A spraying drone's satellite receiver, which also holds its compass, has to stand above the batteries. From the top face of the 1.5 mm battery tray, the receiver's underside belongs at 106 mm; it has a square socket, 8.1 mm wide and 8 mm deep, and weighs 35 g. A nylon wall on the tray surrounds the support up to 45 mm with a square hole of 8.2 mm. At the foot the tray has one 4.5 mm hole, reached from below. The compass must keep its heading relative to the craft and must not be disturbed by its support. One is needed per craft, 100 a year, in a covered bay.

Heading is the main demand, and a round post on one screw could turn. Square bar can't: the wall's hole holds it at the bottom, and the receiver's socket takes its direction from the top.

I use 8 mm square 6061 bar, 114 mm long: 106 mm up to the receiver and 8 mm inside it. Aluminium is non-magnetic, so it leaves the compass alone, and the bar needs no machining on its sides.

The foot is tapped M4 along the axis, with 7.6 mm of full thread for a screw that enters by 6.5 mm. That leaves 2 mm of metal between thread and flats. One screw is enough, since the nylon wall stops the bar from turning and steadies it sideways. Sawing, drilling and tapping are all the machining; then the bar is tumbled and black anodised.

The model, in CadQuery:

```python
"""Mast. Square, so that the compass on it keeps its heading."""

import cadquery as cq

PITCH = {3: 0.5, 4: 0.7, 5: 0.8}  # ISO metric coarse
MAST_W = 8
MAST_H = 114


def tap_depths(d, grip):
    """Depth of thread and of drill for a screw that goes in by grip."""
    return grip + 1.6 * PITCH[d], grip + 3.3 * PITCH[d]


def tapped(d, grip):
    thread, drill = tap_depths(d, grip)
    return (
        cq.Workplane("XY")
        .circle(d / 2)
        .extrude(thread)
        .union(cq.Workplane("XY").circle((d - PITCH[d]) / 2).extrude(drill))
    )


mast = (
    cq.Workplane("XY")
    .box(MAST_W, MAST_W, MAST_H, centered=(True, True, False))
    .cut(tapped(4, 6.5))
)

result = mast
```
